The front end of a keyless drill chuck's turning sleeve rubs on masonry when the drill is tilted into a corner. This part protects it and is what the buyer sees first. Distances run rearward from the front face of the chuck's body.

- Sleeve: glass-filled nylon, moulded against the part at about 280 °C. Its outside is 36.6 mm across at 15.4 and 40.4 mm at 22. The two must stay together for life.
- Spanner: works on the body's nose from 0 to 4.8 and must lie clear.
- Snap ring: on the body from 6 to 7, fitted from the front with pliers. It opens to 22.6 mm outside diameter on its way in.
- Surroundings: dust and damp hands.
- Quantity: 200,000 a year, at the cost of a simple pressing.

At this volume a thin steel shell is cheapest as a pressing. I draw it from 0.6 mm DC01, pierce the opening after the draw so that it stays round, and trim the edge. It is polished and then blackened, since a paint might not bear the melt at 280 °C. Blackening alone would soon rust under damp hands, so the cap gets a thin coat of oil after the moulding.

The skirt is 35.4 mm across and narrows by a cone to a rounded rim. The front stands about 5.3 mm behind the body's face, clear of the spanner. The rim rolls inward to a 23.2 mm opening, through which the opened snap ring passes with 0.3 mm all round.

The rear edge lies 17.4 mm back and flares out by about 0.8 mm. The nylon closes round this flare and anchors the cap. Bends have inside radii of at least 1.2 mm, twice the thickness, so the sheet draws without cracking.

The model, in FreeCAD:

```python
"""Nose cap. Heights (z) run forward along the chuck's axis from the rear face of its body; the front face is at z = 55."""

from math import radians, sin, tan

import FreeCAD as App
import Part
from FreeCAD import Vector

CAP_R, CAP_HOLE = 17.7, 23.2
CAP_T = 0.6
CAP_KNEE, CAP_RIM, CAP_DISH = (17.55, 43.7), (13.9, 50), (10, 48.9)  # (r, z); the rim rolls inward to the opening
CAP_TOP = CAP_RIM[1]
CAP_KNEE_FILLET, CAP_RIM_FILLET = 3, 1.8
CAP_Z, CAP_FLARE, CAP_FLARE_ANGLE = 37.6, 1.5, 40  # the flared edge anchors it in the sleeve
DRAW_Z = CAP_Z - 3  # the drawn cup's edge before trimming

flare_z = CAP_Z + CAP_FLARE * sin(radians(CAP_FLARE_ANGLE))
foot = CAP_R + (flare_z - DRAW_Z) * tan(radians(CAP_FLARE_ANGLE))

points = [
    Vector(r, 0, z)
    for r, z in (
        (0, DRAW_Z),
        (foot, DRAW_Z),
        (CAP_R, flare_z),
        CAP_KNEE,
        CAP_RIM,
        CAP_DISH,
        (0, CAP_DISH[1]),
    )
]
radii = (CAP_FLARE, CAP_KNEE_FILLET, CAP_RIM_FILLET, CAP_RIM_FILLET)

# straight runs joined by tangent arcs at the rounded corners
curves = [Part.LineSegment(points[0], points[1])]
last = points[1]
for before, corner, after, radius in zip(points[1:], points[2:], points[3:], radii):
    u = (before - corner).normalize()
    v = (after - corner).normalize()
    half = u.getAngle(v) / 2
    start = corner + u * (radius / tan(half))
    end = corner + v * (radius / tan(half))
    middle = corner + (u + v).normalize() * (radius / sin(half) - radius)
    curves += [Part.LineSegment(last, start), Part.Arc(start, middle, end)]
    last = end
curves += [Part.LineSegment(last, points[-1]), Part.LineSegment(points[-1], points[0])]
section = Part.Face(Part.Wire([curve.toShape() for curve in curves]))

# hollow the section to the sheet's thickness, then trim it to the opening and the edge
section = section.cut(section.makeOffset2D(-CAP_T))
r0, r1 = CAP_HOLE / 2, CAP_HOLE / 2 + CAP_R
z0, z1 = CAP_Z, CAP_Z + CAP_TOP
trim = Part.Face(
    Part.makePolygon(
        [Vector(r0, 0, z0), Vector(r1, 0, z0), Vector(r1, 0, z1), Vector(r0, 0, z1), Vector(r0, 0, z0)]
    )
)
section = section.common(trim).Faces[0]

cap = section.revolve(Vector(0, 0, 0), Vector(0, 0, 1), 360)

result = cap
Part.show(result)
```
